At the front of a small camera robot, this plate holds two ranging lasers parallel and surrounds the lens, at 10 to 35 °C. From the lens axis (x sideways, z up, in mm), the laser barrels, 11 h6 in diameter, 27.5 long and 13 g each, lie at (±35, −19.9); the lens holder is 14.4 across and may sit 0.4 high or low; and a metal frame behind, 37 wide from z −38.9 to 12.6 with a 26 wide opening, brings M1.6 screws at (±16.5, 7.2) that reach 3 beyond its front face. The tracks run below z −32 on both sides, a low edge may push the middle of the plate's top back with 20 N, and 1,000 plates are needed a year.

I cut the plate from 3 mm acrylic by laser, which needs no tool at 1,000 a year. The laser seats are then bored to 10.94 mm, since they must be round and square to the plate.

The barrels are 0.03 to 0.06 mm larger than their seats. A 0.5 mm slit runs inward from each seat to a 3 mm round relief, so the seat springs open and grips. At 35 °C the acrylic outgrows the brass by less than 0.01 mm, so the seat stays tight.

Two ears, 89 mm across, carry the seats above the tracks with about 2.5 mm of acrylic over and under each. The lens hole is 15.4 mm, 0.5 mm clear all round, for the 0.4 mm stray. The screws thread into the plate's full 3 mm. Its top stands only 3.3 mm above the frame, so the knock goes almost straight into metal. Seven upright slots lie over the frame's opening.

The part in build123d (millimetres):

```python
"""Face plate."""

from build123d import *

LENS_Z = 61.3
HOLDER_D = 14.4
PLATE_T = 3
PLATE_TOP, PLATE_W, PLATE_R = 77.2, 50.4, 11
EAR_SPAN, EAR_TOP, EAR_BOTTOM, EAR_R, SHOULDER_R = 89, 49.3, 33.4, 5.5, 5
STEM_W, PLATE_BOTTOM = 35.6, 25.1
LENS_HOLE = HOLDER_D + 1  # the lens holder may sit 0.4 high or low
PINHOLE_D, PINHOLE_X, PINHOLE_Z = 1.6, 16.5, 68.5  # tapped M1.6; the tips of the plate's screws show in them
SLOTS, SLOT_PITCH, SLOT_W, SLOT_L, SLOT_Z = 7, 3.65, 2.2, 16.2, 38.2
LASER_X = 35
LASER_Z = 41.4
LASER_SEAT = 10.94  # bored H7, square to the plate; the slit seat springs open and grips its barrel, also when the acrylic is warm
SLIT_W, SLIT_END_X, SLIT_END_D = 0.5, 23.5, 3


def face_plate_blank(seat=LASER_SEAT):
    """Seen from the front, with y the height above the floor; seat is the size of the lasers' holes."""
    half = [(STEM_W / 2, PLATE_BOTTOM), (STEM_W / 2, EAR_BOTTOM), (EAR_SPAN / 2, EAR_BOTTOM), (EAR_SPAN / 2, EAR_TOP),
            (PLATE_W / 2, EAR_TOP), (PLATE_W / 2, PLATE_TOP)]
    with BuildSketch() as blank:
        Polygon(*half, *[(-x, y) for x, y in reversed(half)], align=None)
        for (x, y), radius in zip(half[2:], (EAR_R, EAR_R, SHOULDER_R, PLATE_R)):
            fillet([v for v in blank.vertices() if abs(abs(v.X) - x) + abs(v.Y - y) < 0.01], radius)
        with Locations((0, LENS_Z)):
            Circle(LENS_HOLE / 2, mode=Mode.SUBTRACT)
        with Locations((0, SLOT_Z)), GridLocations(SLOT_PITCH, 0, SLOTS, 1):
            SlotOverall(SLOT_L, SLOT_W, rotation=90, mode=Mode.SUBTRACT)
        # Each laser seat is slit to a round relief
        with Locations((0, LASER_Z)):
            with GridLocations(2 * LASER_X, 0, 2, 1):
                Circle(seat / 2, mode=Mode.SUBTRACT)
            with GridLocations(2 * SLIT_END_X, 0, 2, 1):
                Circle(SLIT_END_D / 2, mode=Mode.SUBTRACT)
            with GridLocations(LASER_X + SLIT_END_X, 0, 2, 1):
                Rectangle(LASER_X - SLIT_END_X, SLIT_W, mode=Mode.SUBTRACT)
    return blank.sketch


with BuildPart() as plate:
    extrude(face_plate_blank(), amount=PLATE_T)
    with Locations((0, PINHOLE_Z)), GridLocations(2 * PINHOLE_X, 0, 2, 1):
        Hole(PINHOLE_D / 2)

result = plate.part
```
